We need the middle bar of a vacuum lifter's frame. It holds two suction cups against a glass panel and brings them their vacuum.

Datum is the middle of the horizontal beam sleeve, 30 mm high, whose front face the bar stands against. The cups sit at 228 mm above and below, each on a round boss of 18 mm that passes through the bar from back to front. One hose arrives from behind, 75 mm below the datum, on a boss with a 16 mm spigot. A valve block overhead has its underside at +260 mm.

The two cups may have to carry 245 N alone. When the frame is driven upright, a rubber buffer can press on the bar's back at +195 mm with up to 390 N. Indoors, wiped with water-based cleaner. 40 a year.

If the bar is hollow and airtight, it needs no hoses of its own, so I use square tube of stainless 304, 25 mm with a 2 mm wall. It resists the cleaner and welds tight.

The buffer sets the stress: 390 N x 180 mm from the sleeve's edge is 70 N m, on 1,228 mm³ about 57 MPa. The cups' load gives less, even at the hose hole.

The tube is sawn to 506 mm. With a 2 mm cap on each end it makes 510, so its top stands at +255, 5 mm under the valve block. That leaves 27 mm beyond each cup's centre.

The boss holes are 18.2 mm and go through both walls, so each boss can be welded at the back and at the front. The hose hole, 16.2 mm, goes through the rear wall only. The extra 0.2 mm lets the turned parts drop in before welding.

The part in CadQuery (millimetres):

```python
"""Centre crossbar. The origin is the middle of the bar, level with the datum and 27.5 mm in front of it; +y is the front, +z is up."""

import cadquery as cq

SIDES = (-1, 1)
WELD_PLAY = 0.2

WALL, TUBE_R = 2, 3  # the tube's wall and outer corner radius
BAR = 25
CENTRE_BAR_L = 510
CAP_T = 2
CUP_FROM_END = 27
CENTRE_PORT_Z = -75
BOSS_D = 18
PORT_SPIGOT_D = 16
BOSS_HOLE = BOSS_D + WELD_PLAY


def cup_stations(length):
    return [s * (length / 2 - CUP_FROM_END) for s in SIDES]


def square_bar(size, length, radius):
    return cq.Workplane("XY").box(size, size, length).edges("|Z").fillet(radius)


length = CENTRE_BAR_L - 2 * CAP_T

tube = square_bar(BAR, length, TUBE_R).cut(square_bar(BAR - 2 * WALL, length, TUBE_R - WALL))

back = cq.Workplane("XZ", origin=(0, -BAR / 2, 0))
result = (
    tube.copyWorkplane(back)
    .pushPoints([(0, z) for z in cup_stations(CENTRE_BAR_L)])
    .hole(BOSS_HOLE)
    .copyWorkplane(back)
    .pushPoints([(0, CENTRE_PORT_Z)])
    .hole(PORT_SPIGOT_D + WELD_PLAY, 2 * WALL)
)
```
